Inside a child's table-top robot, a 45 g battery cell lies crosswise in an open cradle behind an upright circuit board. When the toy is shaken, the cell mustn't knock. This piece keeps it seated.

Interfaces:
- The board's rear face is flat, but for two 1 mm leads that run up it near the middle. Screw heads, 3.8 mm across, stand 11 mm to each side of the middle and 18 mm above and below it; a radio module begins 12 mm to one side.
- The cell is a cylinder 18.6 mm across and 69 mm long. Its nearest line runs level, 7.4 mm behind the board and 5.2 mm below the middle.

Requirements:
- Press the cell into its cradle without bending the board noticeably.
- Allow for scatter in the cell's diameter and place.
- Conduct no electricity.
- Stay on the board while the case is open.
- 50,000 a year.

The gap varies with cell, board and case, so the piece has to be soft over a few millimetres. Foam does that, insulates, and needs no mould.

I cut a plain block from self-adhesive sheet, 10 mm thick. The 7.4 mm gap squeezes it by 2.6 mm, about a quarter: enough to keep pressure on a slightly thin cell, and light enough for the board. The cell's round side presses in deepest along its nearest line, which also resists it rolling up or down.

The block is 30 mm high, which covers the cell's whole height. At 15 mm wide it passes between the screw heads with 1.6 mm a side, stays 4.5 mm clear of the radio module and loads the cell at its middle. The corners are rounded to 1 mm.

The model, in CadQuery:

```python
"""Foam block."""

import cadquery as cq

FOAM, FOAM_R = (15, 30, 10), 1  # the cell squeezes it by a quarter

result = (
    cq.Workplane("XY")
    .box(*FOAM, centered=(True, True, False))
    .edges("|Z")
    .fillet(FOAM_R)
)
```
